A driverless truck's contact bumper slides back 70 mm on two parallel rods, 300 mm apart. We need the sleeve that guides each rod: 200 a year.

The sleeve is fixed in the frame's front plate, mild steel 8 mm thick. Measure from that plate's front face. A flanged bush is pressed into each end: 23 mm outside, 21.5 long overall, with a flange 30 across and 1.5 thick. When the bumper is fully pushed in, its crossbar rests on the front flange, 138.5 mm ahead of the datum. A spring with a 38 mm inside diameter surrounds the sleeve ahead of the plate. Behind the datum, 49.5 mm is free; there a stop disc on each rod rests against the rear flange when the bumper is out.

Someone may push at the bumper's extreme end, 421 mm from the truck's centreline. The rods must not lock then, with bush friction up to 0.2. Floor dust is normal.

Locking under an end push decides the length. The side forces at the two ends of the sleeves form a couple over length L, and the rods lock once friction exceeds L / (2 × 421). At 185 mm that limit is 0.22, above the 0.2 allowed for.

The front end stands 137 ahead of the plate's face, so the bush flange meets the crossbar at 138.5. The other 48 mm lies behind, and the rear flange meets the stop disc at 49.5.

The sleeve is thick seamless S235 tube, faced and chamfered, and welds to the plate without trouble. The weld goes behind the plate only: a usual fillet ahead of it is wider than the 2 mm inside the spring, and would hold up the spring's end. Its outside is 34, which leaves 2 all round inside the spring and gives the 30 flange a full seat. The wall round the finished bore is 5.5.

Welding would pull a finished bore out of line. Both sleeves are therefore drilled and reamed to 23 after welding, right through from the front in one jig, so the rods run parallel. A lead-in of 1.5 x 45°, cut at each end before the bushes go in, starts them and makes room for their flanges: a rolled bush has a radius of about 1 mm under its flange. With a lead-in of only 0.5, that radius would ride on the bore's edge and hold the flange about 0.5 off its seat. At 1.5 the flange still seats from 26 to 30.

CAD program (OpenSCAD, mm):

```openscad
// Guide sleeve, with its bore as finished after welding. z = 0 is the rear end, 48 behind the plate's front face; z points forward.

$fn = 96;

LEAD_IN = 1.5;  // clears the radius of about 1 under a bush's flange
SMALL_PIN = 20;
BUSH_WALL = 1.5;
SMALL_SEAT = SMALL_PIN + 2 * BUSH_WALL;
GUIDE_D = 34;
GUIDE_L = 185;

// A round tube with broken outer edges c and a lead-in at each end of its bore.
module sleeve(bore, d, length, c, lead_in) {
    rotate_extrude()
        polygon([
            [bore / 2 + lead_in, 0],
            [d / 2 - c, 0],
            [d / 2, c],
            [d / 2, length - c],
            [d / 2 - c, length],
            [bore / 2 + lead_in, length],
            [bore / 2, length - lead_in],
            [bore / 2, lead_in]
        ]);
}

sleeve(SMALL_SEAT, GUIDE_D, GUIDE_L, 1, LEAD_IN);
```
